On the side of a robot's elbow a cast box holds the junction of the tool cable, and it needs a lid. The opening is 60 × 148 mm, in the middle of a milled aluminium land of 102 × 188 mm. A rubber gasket, 74 × 162 mm outside and 2 mm thick, lies in a recess that squeezes it to 1.6 mm. The lid carries two round cable sockets, one in and one out. Each has an M20×1.5 thread behind a 60 mm sealing flange, and a 24 mm hexagon nut that is tightened from inside. Hands must be able to plug both. Dust and splashes have to stay out to IP54. There is no load beyond the pull of a 5 mm cable. Quantity: 400 a year.

With hardly any load, a flat sheet is enough: S235, 3.04 mm thick, laser-cut and painted. It covers the whole land, 102 × 188 mm, with 10 mm corner radii.

Six M5 screws stand outside the gasket, at the four corners and halfway down the long sides. That leaves at most 86 mm between screws, so the sheet can't bow away from the rubber. The lid rests on the metal round the recess, which sets the squeeze.

The sockets' holes are 20.4 mm, a close fit that leaves the M20 thread 0.4 mm of play. They lie 88 mm apart along the lid, which leaves 28 mm between the flanges for fingers. Both are 6 mm off the middle line, and their nuts still pass well inside the 60 mm opening. The sockets are fitted and wired at the bench, and the lid goes on as one unit.

CAD program (CadQuery, mm):

```python
"""Elbow plate."""

import cadquery as cq


def corners(a, b, about=(0, 0)):
    return [(about[0] + i * a, about[1] + j * b) for i, j in ((1, 1), (-1, 1), (-1, -1), (1, -1))]


CLEAR = {3: 3.4, 4: 4.5, 5: 5.5, 6: 6.6, 8: 9, 10: 11, 12: 13.5, 16: 17.5, 20: 22}
SHEET = 3.04
JUNCTION = (102, 188)
ELBOW_PLATE_SCREWS, ELBOW_SOCKETS = corners(43, 85) + [(-43, 0), (43, 0)], [(-6, 44), (-6, -44)]


plate = cq.Workplane("XY").rect(*JUNCTION).extrude(SHEET).edges("|Z").fillet(10)
for d, points in ((CLEAR[5], ELBOW_PLATE_SCREWS), (20.4, ELBOW_SOCKETS)):
    holes = cq.Workplane("XY").pushPoints(points).circle(d / 2).extrude(SHEET)
    plate = plate.cut(holes)

result = plate
```
